We need the upper shell of a small servo: it closes the gearbox and bolts the servo down. Datum: middle of its lower face, z up, mm.

- Body below: 40.6x20 R1.5, lip 38.65x18.05 and 1.5 high, 0.5 cord seal. M2 screws on 35.4x16 reach z=5.2.
- Mounting bars: 41 apart, face z=2.8, M4 screws on 49.5x10.
- x=11.5: 6x10x2.5 bearing from z=9.4, 250 N; above it a 5.99 shaft with a 0.5 cord ring. The horn starts at z=13.5.
- Same axis: 15.4 gear up to z=6. Its lug, 2.4 wide, 6.5 reach, z=6 to 9, must stop at ±95° from +x under 2.21 N m.
- x=-0.25 and x=-9.85: 4.02 bushes, 1.6 long, flanges on z=9.6. A 16.2 wheel circles the first at z=6.2 to 9.1. A 15.7 wheel circles the second at z=1.5 to 2.7; its 8.6 hub ends at z=6, its 4.15 pinion at z=9.2.

Used outdoors, 4,000 a year.

This shell carries bearing load, mounting load and the stop, so it is milled from 6061-T6 aluminium. Bearing seat, bush seats and threads are all cut from below in one set-up, which keeps the axes true to each other.

The stop is a rib left standing between two pockets. Its faces lean 5 degrees, so the lug lands flat at ±95: 375 N on 1.2 × 2.7 mm is 115 MPa.

The shaft ring's groove ends at z = 12.6, above the 12.3 mm top pad, so a 13 mm boss rises to 13.1 mm round it and stays under the horn.

The ears are 2.5 mm thick and 54.4 mm over all. A closed 4.4 mm hole would leave 0.25 mm at the tip, so each opens through a 3.2 mm slot that an M4 screw can't slip out of. The M2 threads are 6 mm deep, of which the screws use 5.2. A rebate with a 30 degree mouth eases over the seam's cord.

The model, in CadQuery:

```python
"""Top case."""

import math
import cadquery as cq

CASE_L, CASE_W, CASE_R = 40.6, 20, 1.5
Z_UPPER_SEAM = 14.3
Z_SHOULDER, Z_PAD, Z_BOSS = 26, 26.6, 27.4
SHOULDER_CHAMFER = 0.5
PAD_L, PAD_W, PAD_R, PAD_CHAMFER = 36.6, 16.2, 2, 0.4
BOSS_D, BOSS_CHAMFER = 13, 0.2
OUTPUT_X = 11.5
EARS_L, EAR_R, Z_EAR, EAR_T = 54.4, 1.5, 17.1, 2.5
EAR_PITCH, EAR_HOLE_D, EAR_SLOT_W = (49.5, 10), 4.4, 3.2
COARSE_PITCH = {1.6: 0.35, 2: 0.4, 3: 0.5}
SCREW_PITCH = (35.4, 16)
CASE_SCREW = 2
CASE_THREAD_L, CASE_DRILL_L = 6, 7
LEAD_IN, EDGE = 0.3, 0.1


class Gear:
    def __init__(self, module, teeth, shift, tip_d):
        self.module, self.teeth, self.shift, self.tip_d = module, teeth, shift, tip_d


FINE, COARSE = 0.3, 0.5  # modules
MOTOR_PINION, WHEEL_1 = Gear(FINE, 8, 0.65, 3.25), Gear(FINE, 56, -0.65, 17)
PINION_3, OUTPUT_WHEEL = Gear(COARSE, 17, 0.5, 9.95), Gear(COARSE, 30, -0.5, 15.4)


def centre_distance(pinion, wheel):
    return pinion.module * (pinion.teeth + wheel.teeth) / 2


CENTRE_X = OUTPUT_X - centre_distance(PINION_3, OUTPUT_WHEEL)
MOTOR_X = CENTRE_X - centre_distance(MOTOR_PINION, WHEEL_1)  # axis of the second bush
Z_BUSH = 23.6
BUSH_FLANGE_T = 0.3
BUSH_SEAT_D = 4
Z_BUSH_SEAT = 25.8
BEARING_BORE, BEARING_D, BEARING_W = 6, 10, 2.5
SEAT_D = BEARING_D - 0.01
RELIEF_D = 8.4
Z_UPPER_BEARING = 23.7
SHAFT_HOLE_D = 6.1
OVERTRAVEL = 5
STOP_W = 2.4
RIB_BACK_X, RIB_R, Z_RIB, RIB_BORE, WHEEL_3_ROOM_R = 3, 2.1, 20.6, 10.6, 8.3
CAVITY_L, CAVITY_W, CAVITY_CUT, CAVITY_R, Z_CEILING = 38.7, 18.1, 5.8, 3, Z_BUSH + BUSH_FLANGE_T
LIP_PLAY = 0.025
REBATE_W = 0.38
REBATE_H = 0.8
REBATE_LEAD_ANGLE = 30
Z_SHAFT_SEAL, GLAND_W, GLAND_H = 26.3, 0.4, 0.6


def level(z):
    """Workplane at a product height. The piece's own origin lies at the upper seam."""
    return cq.Workplane("XY", origin=(0, 0, z - Z_UPPER_SEAM))


def cavity_outline(grow=0):
    """The eight-sided room between the corner screws."""
    return (
        cq.Sketch()
        .rect(CAVITY_L + 2 * grow, CAVITY_W + 2 * grow)
        .vertices()
        .chamfer(CAVITY_CUT + grow * (2 - math.sqrt(2)))
        .reset()
        .vertices()
        .fillet(CAVITY_R + grow)
        .reset()
    )


def gear_room(height):
    """Behind the stop rib: room for the second pinion and the third wheel."""
    stretch = (
        level(Z_RIB)
        .center((RIB_BACK_X - CASE_L) / 2, 0)
        .rect(RIB_BACK_X + CASE_L, CASE_W)
        .extrude(height)
    )
    return (
        level(Z_RIB)
        .placeSketch(cavity_outline())
        .extrude(height)
        .intersect(stretch)
        .edges("|Z")
        .edges(">X")
        .fillet(RIB_R)
        .union(level(Z_RIB).center(CENTRE_X, 0).circle(WHEEL_3_ROOM_R).extrude(height))
    )


def stop_room(height):
    """The lug's sweep. Each face of the rib lies as the lug's flank does at the end of its overtravel."""
    lean = math.radians(OVERTRAVEL)
    apex = OUTPUT_X - STOP_W / 2 / math.cos(lean)
    back = apex - CASE_W * math.tan(lean)
    sweep = (
        level(Z_RIB)
        .polyline([(apex, 0), (back, -CASE_W), (CASE_L, -CASE_W), (CASE_L, CASE_W), (back, CASE_W)])
        .close()
        .extrude(height)
    )
    return (
        level(Z_RIB)
        .placeSketch(cavity_outline())
        .extrude(height)
        .intersect(sweep)
        .edges("|Z")
        .edges("<X")
        .fillet(RIB_R)
    )


def tapped_hole(size, thread_l, drill_l):
    """A blind tapped hole that runs up from z = 0 and ends in the drill's point."""
    core_r = (size - COARSE_PITCH[size]) / 2
    point = core_r / math.tan(math.radians(70))
    return (
        cq.Workplane("XZ")
        .polyline([(0, 0), (size / 2, 0), (size / 2, thread_l), (core_r, thread_l), (core_r, drill_l), (0, drill_l + point)])
        .close()
        .revolve(360, (0, 0), (0, 1))
    )


def lead_in(diameter):
    """Chamfers the mouth of a bore that runs up from z = 0."""
    return cq.Solid.makeCone(diameter / 2 + LEAD_IN, diameter / 2 - EDGE, LEAD_IN + EDGE)


case = (
    level(Z_UPPER_SEAM)
    .rect(CASE_L, CASE_W)
    .extrude(Z_SHOULDER - Z_UPPER_SEAM)
    .edges("|Z")
    .fillet(CASE_R)
    .faces(">Z")
    .edges()
    .chamfer(SHOULDER_CHAMFER)
)
pad = (
    level(Z_SHOULDER)
    .rect(PAD_L, PAD_W)
    .extrude(Z_PAD - Z_SHOULDER)
    .edges("|Z")
    .fillet(PAD_R)
    .faces(">Z")
    .edges()
    .chamfer(PAD_CHAMFER)
)
boss = (
    level(Z_SHOULDER)
    .center(OUTPUT_X, 0)
    .circle(BOSS_D / 2)
    .extrude(Z_BOSS - Z_SHOULDER)
    .faces(">Z")
    .edges()
    .chamfer(BOSS_CHAMFER)
)

# Ears with their open holes
ears = (
    level(Z_EAR)
    .rect(EARS_L, CASE_W)
    .extrude(EAR_T)
    .edges("|Z")
    .fillet(EAR_R)
    .cut(level(Z_EAR).rarray(*EAR_PITCH, 2, 2).circle(EAR_HOLE_D / 2).extrude(EAR_T))
    .cut(level(Z_EAR).rarray(EARS_L, EAR_PITCH[1], 2, 2).rect(EARS_L - EAR_PITCH[0], EAR_SLOT_W).extrude(EAR_T))
)
case = case.union(pad).union(boss).union(ears)

# Seal rebate, gear cavity, and the rib that the stop lug meets
# The rebate's mouth is wider than the cord, and eases over it.
wall, flare = REBATE_W - LIP_PLAY, LEAD_IN * math.tan(math.radians(REBATE_LEAD_ANGLE))
room_h = Z_CEILING - Z_RIB
room = (
    gear_room(room_h)
    .union(stop_room(room_h))
    .union(level(Z_RIB).center(OUTPUT_X, 0).circle(RIB_BORE / 2).extrude(room_h))
)
case = (
    case
    .cut(level(Z_UPPER_SEAM).placeSketch(cavity_outline(wall + flare)).extrude(LEAD_IN, taper=REBATE_LEAD_ANGLE))
    .cut(level(Z_UPPER_SEAM).placeSketch(cavity_outline(wall)).extrude(REBATE_H))
    .cut(level(Z_UPPER_SEAM).placeSketch(cavity_outline()).extrude(Z_RIB - Z_UPPER_SEAM))
    .cut(room)
)

# Bearing seat, relief over the inner ring, seal gland and shaft hole
z_seat = Z_UPPER_BEARING + BEARING_W
for diameter, z in ((SEAT_D, z_seat), (RELIEF_D, Z_SHAFT_SEAL), (BEARING_BORE + 2 * GLAND_W, Z_SHAFT_SEAL + GLAND_H), (SHAFT_HOLE_D, Z_BOSS)):
    case = case.cut(level(Z_CEILING).center(OUTPUT_X, 0).circle(diameter / 2).extrude(z - Z_CEILING))

# Bush seats and screw threads
case = case.cut(
    level(Z_CEILING)
    .pushPoints([(CENTRE_X, 0), (MOTOR_X, 0)])
    .circle(BUSH_SEAT_D / 2)
    .extrude(Z_BUSH_SEAT - Z_CEILING)
)
for x, diameter in ((OUTPUT_X, SEAT_D), (CENTRE_X, BUSH_SEAT_D), (MOTOR_X, BUSH_SEAT_D)):
    case = case.cut(cq.Workplane(obj=lead_in(diameter)).translate((x, 0, Z_CEILING - Z_UPPER_SEAM)))
thread = tapped_hole(CASE_SCREW, CASE_THREAD_L, CASE_DRILL_L).val()
case = case.cut(
    level(Z_UPPER_SEAM)
    .rarray(*SCREW_PITCH, 2, 2)
    .eachpoint(lambda loc: thread.moved(loc))
)

result = case
```
